Two small loudspeakers in a robot's column talk through a slot in the white shell in front of them, and the slot needs a black insert that lets the sound out and keeps fingers off. The slot is a trapezoid, 90 mm wide at the bottom, 77 mm at the top and 7 mm high, with 3.5 mm top corners, and it is open at the shell's lower edge. The shell is 3 mm thick with a 260 mm outside radius; from that lower edge upward it also leans back on a 165 mm radius. Behind the wall there are 4.5 mm of room, up to the heads of the loudspeakers' screws. It is fitted from inside, 300 a year.

The shell curves both ways here, and the insert's flange has to follow it. At 300 a year that suits sintered nylon, painted black.

A plug fills the slot with 0.1 mm to spare at the top and stops 0.3 mm below the shell's face at the bottom and about 0.15 mm at the top, where the shell leans back, so its edge stays below the face as long as the flange keeps its adhesive gap. Behind the wall a 2 mm flange, 90 mm wide and 15 mm high, follows the shell's inside with 0.3 mm left for adhesive. Nothing on the flange holds that gap: pressed hard against the wall, the plug would stand 0.15 mm proud at the top, so the adhesive needs glass beads of 0.25 mm in it. The slot is open below, so the flange gets its bonding area from the 9 mm above it.

Five openings of 12.5 x 3.4 mm let the sound through, with 1.5 mm bars between them. A fingertip doesn't pass 3.4 mm.

CAD program (OpenSCAD, mm):

```openscad
/* Sound grille. The origin is on the floor, on the axis of the shell's 260 mm radius; the front is -y, and the shell, called the hood below, starts at z = 928.25. */

$fn = 720;

BASE_R = 260;
WALL = 3;
SEAM = 0.5;
KNEE_Z = 928;  // seam between column and hood, where the column starts to lean back
KNEE_R = 165;
SLOT_W = 90;
SLOT_TOP_W = 77;
SLOT_H = 7;
FLANGE_ARC = 8;  // degrees of the lean that the flange needs
eps = 0.01;

// A piece of a ring about the origin, around +x and wider than the grille.
module arc_band(r0, r1) {
    intersection() {
        difference() {
            circle(r1);
            circle(r0);
        }
        translate([200, -SLOT_W / 2 - 5])
            square([100, SLOT_W + 10]);
    }
}

// An upright curved wall about the base's axis, straight ahead.
module band(r0, r1, z0, z1) {
    translate([0, 0, z0])
        rotate([0, 0, -90])
            linear_extrude(z1 - z0)
                arc_band(r0, r1);
}

// The layer between two depths under the hood's white face, leaning back from the knee.
module hood_layer(depth0, depth1) {
    translate([0, KNEE_R - BASE_R, KNEE_Z])
        rotate([90, 0, -90])
            rotate_extrude(angle = FLANGE_ARC)
                translate([KNEE_R - BASE_R, 0])
                    arc_band(BASE_R - depth1, BASE_R - depth0);
}

// Rounded at the top corners only: the foot is drawn longer, then cut off.
module slot_shape(shrink = 0) {
    flare = (SLOT_W - SLOT_TOP_W) / SLOT_H;
    height = SLOT_H - shrink;
    width = SLOT_W - 4 * shrink;
    foot = 10;
    low = (width + flare * foot) / 2;
    top = (width - flare * height) / 2;
    translate([0, KNEE_Z + SEAM / 2])
        intersection() {
            offset(r = 3.5)
                offset(delta = -3.5)
                    polygon([[-low, -foot], [low, -foot], [top, height], [-top, height]]);
            translate([-SLOT_W, 0])
                square([2 * SLOT_W, height + 1]);
        }
}

difference() {
    union() {
        intersection() {
            rotate([90, 0, 0])
                linear_extrude(BASE_R + 5)
                    slot_shape(0.1);
            band(BASE_R - 5, BASE_R - 0.3, KNEE_Z, KNEE_Z + 20);
        }
        // flange behind the hood
        intersection() {
            hood_layer(WALL + 0.3, WALL + 2.3);
            translate([-SLOT_W / 2, -300, KNEE_Z + 1])
                cube([SLOT_W, 100, 15]);
        }
    }
    for (i = [-2 : 2])
        translate([14 * i, -BASE_R, KNEE_Z + SLOT_H / 2])
            cube([12.5, 20, 3.4], center = true);
}
```
